Two of these carry the brush deck of a cleaning robot, one near each end of a 20 mm cross shaft that raises them together. 400 a year.

The deck's pivot lies 143.2 mm from the shaft's axis. Each arm swings 12° above and below level, which lifts the deck 60 mm. The pivot is a 10 mm shoulder screw in a flanged polymer bush: 12 mm outside, 8 mm long, flange 18 mm across. Both pivots must lie on one line, or the deck will bind.

The deck weighs about 15 kg. If it jams on one side, the lifting drive can put 71 N m into a single arm. Water, detergent and grit are always about.

A jam on one side is the load that counts, since the deck's own weight gives only about 10 N m per arm. I cut the arm from 8 mm S235 plate, the bush's length, and taper it from a 19 mm radius at the shaft to 13 mm at the pivot, as the moment falls off.

At the shaft the weakest section runs through the 20.3 mm hole: 71 N m over 1,630 mm³ is 44 MPa, well below the steel's 235.

The 13 mm tip leaves 7 mm of steel round the bush and covers its 18 mm flange.

Both arms are welded to the shaft, and welding pulls them out of line. The 12 mm bush seats are therefore bored and reamed afterwards, both in one clamping, which puts the two pivots on one line. Plate cut to the finished 12 mm would leave nothing to correct, so the program cuts these holes at 10 mm, which leaves 1 mm of steel all round for the boring. Powder coat keeps the rust off, and the bushes need no grease.

CAD program (CadQuery, mm):

```python
"""Lift arm."""

import math
import cadquery as cq

PLATE = 8
LINK_RUN = 140
DECK_LIFT = 60
LINK = math.hypot(LINK_RUN, DECK_LIFT / 2)
SHAFT_D = 20
length = LINK
hole = 10  # bored and reamed to 12 for the bush, after welding
root_hole = SHAFT_D + 0.3
root_r = 19
tip_r = 13

tilt = math.asin((root_r - tip_r) / length)
c, s = math.cos(tilt), math.sin(tilt)

result = (
    cq.Workplane("YZ")
    .moveTo(-root_r * c, root_r * s)
    .threePointArc((0, -root_r), (root_r * c, root_r * s))
    .lineTo(tip_r * c, length + tip_r * s)
    .threePointArc((0, length + tip_r), (-tip_r * c, length + tip_r * s))
    .close()
    .moveTo(0, 0)
    .circle(root_hole / 2)
    .moveTo(0, length)
    .circle(hole / 2)
    .extrude(PLATE / 2, both=True)
)
```
